Behind a 40 mm square motor body, one part closes the housing, holds the rear bearing and carries the encoder. z runs rearward from the housing's rear face; x is sideways, y up.
- Housing: bore 36.6 mm, O-ring 35 x 1, M2.5 screws at (-17.3, 15) and (17.3, -15).
- Bearing 15 x 5, z -4.7 to 0.3, loaded 49 N radially. It must slide lengthwise. A shim and wave washer behind it need 1.2 mm.
- The shaft passes at 5.8 mm. From z = 5.3 a 10 mm carrier turns on it.
- Phase wires lie forward of z = -4.4, outside radius 11.
- Encoder board: seat at z = 14.2, M2 screws at (±14, 0).
- Cover: bore 36.2 mm, O-ring 34 x 1.5, M2 screws at (-12.5, 17.6) and (12.5, -17.6).
- A driver with a 4 mm shank passes at radius 23, 45° and 225°.
- IP65; 20,000 a year.

The sensor reads the shaft's end, so the bearing seat and the board's posts belong in one piece. It is die-cast in A380, and the fits are turned afterwards.

A 3 mm plate carries a spigot on each side, 3.3 mm long into the housing and 4 mm into the cover, each with its O-ring groove. The housing side has 0.02 mm of play, because it centres the bearing; the cover side has 0.15 mm.

The bearing seat is 15.01 mm, so the ring can slide. Its floor at z = 1.5 leaves exactly the 1.2 mm for shim and washer. The hub round it is 19 mm across, a 2 mm wall, and stays inside the phase wires. A 10 mm hole lets the shaft through.

Two tapered posts rise to z = 14.2, with thicker feet where they stand in the spigot's hollow. Two corners are scooped for the driver.

CAD program (build123d, mm):

```python
"""Rear shield."""

from math import radians, tan
from build123d import *

FRAME = 40
HALF = FRAME / 2
CORNER_R = 1
HOUSING_L = 48.5
MOUNT_ANGLES = (45, 225)
LEAD_IN = 0.3
SCOOP_KEY = (7, 20.7)  # width on the flats, and distance from the axis, where the driver's 4 mm shank passes
TAP_DRILL = {1.6: 1.25, 2: 1.6, 2.5: 2.05, 3: 2.5}
PITCH = {1.6: 0.35, 2: 0.4, 2.5: 0.45, 3: 0.5}
REGISTER_D = 36.6
REAR_BEARING = (6, 15, 5)  # 696
REAR_BEARING_Z = 43.8
REAR_BEARING_END = REAR_BEARING_Z + REAR_BEARING[2]
TAIL_Z = 53.8
SHIELD_T = 3
SPIGOT_L, SPIGOT_BORE, SPIGOT_PLAY, SHIELD_DRAFT = 3.3, 31.6, 0.02, 5
ORING, ORING_GROOVE_W = (35, 1), 1.3  # bore and cord; squeezed by 20 % in the turned register
COVER_REGISTER_D, COVER_SPIGOT_L, COVER_PLAY = 36.2, 4, 0.15
COVER_ORING, COVER_GROOVE_W = (34, 1.5), 2  # squeezed by 27 %, and by 11 % at the limits of the moulded register
SHIELD_HUB_D, SHIELD_HUB_L, SHIELD_HOLE_D, CAST_R = 19, 5, 10, 0.8
FLOAT_PLAY = 0.01
SHIM_T = 0.2
WAVE_H = 1
SEAT_FLOOR = REAR_BEARING_END + SHIM_T + WAVE_H - HOUSING_L
SHIELD_SCREWS = [(-17.3, 15), (17.3, -15)]
SHIELD_SCREW_HOLE_D = 2.9
COVER_SCREWS = [(-12.5, 17.6), (12.5, -17.6)]
COVER_SCREW = (2, 18)
CARRIER_L = 6.8
SENSE_GAP, SENSOR_H = 1, 1.1
BOARD_Z = TAIL_Z + CARRIER_L + SENSE_GAP + SENSOR_H
BOARD_T = 1
POSTS, POST_D, POST_DRAFT, POST_LUG_D = [(-14, 0), (14, 0)], 4.4, 1.5, 5.6
BOARD_SCREW = (2, 5)


def slope(angle):
    return tan(radians(angle))


def half_section(points, blends=(), radius=0):
    """A half section of (radius, z) corners, to be revolved about z; the corners in blends are rounded."""
    with BuildSketch(Plane.XZ) as section:
        with BuildLine():
            Polyline(*points, close=True)
        make_face()
        if blends:
            fillet([section.vertices().sort_by_distance(corner)[0] for corner in blends], radius)
    return section.sketch


def hole_depths(d, engaged):
    """Thread depth and drill depth of a blind hole for a screw that enters so far."""
    return engaged + 1.5 * PITCH[d], engaged + 3.1 * PITCH[d]


def tapped_hole(d, engaged):
    """A blind tapped hole with a flat floor, from z = 0 downward."""
    thread, drill = hole_depths(d, engaged)
    with BuildPart() as hole:
        Cylinder(d / 2, thread, align=(Align.CENTER, Align.CENTER, Align.MAX))
        Cylinder(TAP_DRILL[d] / 2, drill, align=(Align.CENTER, Align.CENTER, Align.MAX))
    return hole.part


def scoop_radius(width, root):
    edge = Vector(HALF, HALF - width).rotate(Axis.Z, -45)
    rise = edge.X - root
    return (edge.Y**2 + rise**2) / (2 * rise)


def scoop(width, root):
    """The section of a corner scoop, with the corner on +x."""
    radius = scoop_radius(width, root)
    with BuildSketch() as section:
        with Locations((root + radius, 0)):
            Circle(radius)
    return section.sketch


def rear_outline(scooped=MOUNT_ANGLES):
    with BuildSketch() as outline:
        RectangleRounded(FRAME, FRAME, CORNER_R)
        for angle in scooped:
            add(Rot(0, 0, angle) * scoop(*SCOOP_KEY), mode=Mode.SUBTRACT)
    return outline.sketch


BOARD_GRIP = BOARD_SCREW[1] - BOARD_T


def shield_blank(stock=0):
    """The shield before its seats are cut: plate, two spigots, bearing hub and two posts; stock lies on what is turned."""
    spigot, wall, hub, lean = REGISTER_D / 2 + stock, SPIGOT_BORE / 2, SHIELD_HUB_D / 2, slope(SHIELD_DRAFT)
    top, post_top = SHIELD_T + COVER_SPIGOT_L, BOARD_Z - HOUSING_L
    with BuildPart() as blank:
        extrude(Pos(0, 0, -stock) * rear_outline(), SHIELD_T + 2 * stock)
        root = spigot + SPIGOT_L * lean * bool(stock)
        revolve(half_section([(0, -SHIELD_HUB_L), (hub, -SHIELD_HUB_L), (hub + (SHIELD_HUB_L - SPIGOT_L) * lean, -SPIGOT_L),
                              (spigot, -SPIGOT_L), (root, 0), (root, SHIELD_T), (COVER_REGISTER_D / 2 + stock, top), (0, top)]), Axis.Z)
        floor = [(wall - SPIGOT_L * lean, 0), (hub + SHIELD_HUB_L * lean, 0)]
        revolve(half_section([(hub + (SHIELD_HUB_L - SPIGOT_L) * lean, -SPIGOT_L), (wall, -SPIGOT_L), *floor], floor, CAST_R), Axis.Z, mode=Mode.SUBTRACT)
        floor = [(wall - COVER_SPIGOT_L * lean, SHIELD_T)]
        revolve(half_section([(0, SHIELD_T), *floor, (wall, top), (0, top)], floor, CAST_R), Axis.Z, mode=Mode.SUBTRACT)
        with Locations(*[(x, y, SHIELD_T) for x, y in POSTS]):
            standing = (Align.CENTER, Align.CENTER, Align.MIN)
            Cone(POST_LUG_D / 2 + COVER_SPIGOT_L * lean, POST_LUG_D / 2, COVER_SPIGOT_L, align=standing)
            Cone(POST_D / 2 + (post_top - SHIELD_T) * slope(POST_DRAFT), POST_D / 2 - stock * slope(POST_DRAFT), post_top - SHIELD_T + stock, align=standing)
    return blank.part


def spigot_profile(root, way, d, length, groove_d, groove_w):
    """A spigot's outline from its root to its end, with the O-ring groove and a lead-in."""
    r, land = d / 2, (length - groove_w) / 2
    steps = [(r, 0), (r, land), (groove_d / 2, land), (groove_d / 2, length - land), (r, length - land), (r, length - LEAD_IN), (r - LEAD_IN, length)]
    return [(x, root + way * z) for x, z in steps]


FRONT_SPIGOT = spigot_profile(0, -1, REGISTER_D - SPIGOT_PLAY, SPIGOT_L, ORING[0], ORING_GROOVE_W)
REAR_SPIGOT = spigot_profile(SHIELD_T, 1, COVER_REGISTER_D - COVER_PLAY, COVER_SPIGOT_L, COVER_ORING[0], COVER_GROOVE_W)

seat = (REAR_BEARING[1] + FLOAT_PLAY) / 2
with BuildPart() as shield:
    add(shield_blank())
    for outline in (FRONT_SPIGOT, REAR_SPIGOT):
        revolve(half_section([*outline, (HALF, outline[-1][1]), (HALF, outline[0][1])]), Axis.Z, mode=Mode.SUBTRACT)
    revolve(half_section([(0, -SHIELD_HUB_L), (seat + LEAD_IN, -SHIELD_HUB_L), (seat, LEAD_IN - SHIELD_HUB_L), (seat, SEAT_FLOOR),
                          (SHIELD_HOLE_D / 2, SEAT_FLOOR), (SHIELD_HOLE_D / 2, SHIELD_T), (0, SHIELD_T)]), Axis.Z, mode=Mode.SUBTRACT)
    with Locations(*SHIELD_SCREWS):
        Hole(SHIELD_SCREW_HOLE_D / 2)
    with Locations(*COVER_SCREWS):
        Hole(COVER_SCREW[0] / 2)
    with Locations(*[(x, y, BOARD_Z - HOUSING_L) for x, y in POSTS]):
        add(tapped_hole(BOARD_SCREW[0], BOARD_GRIP), mode=Mode.SUBTRACT)

result = shield.part
```
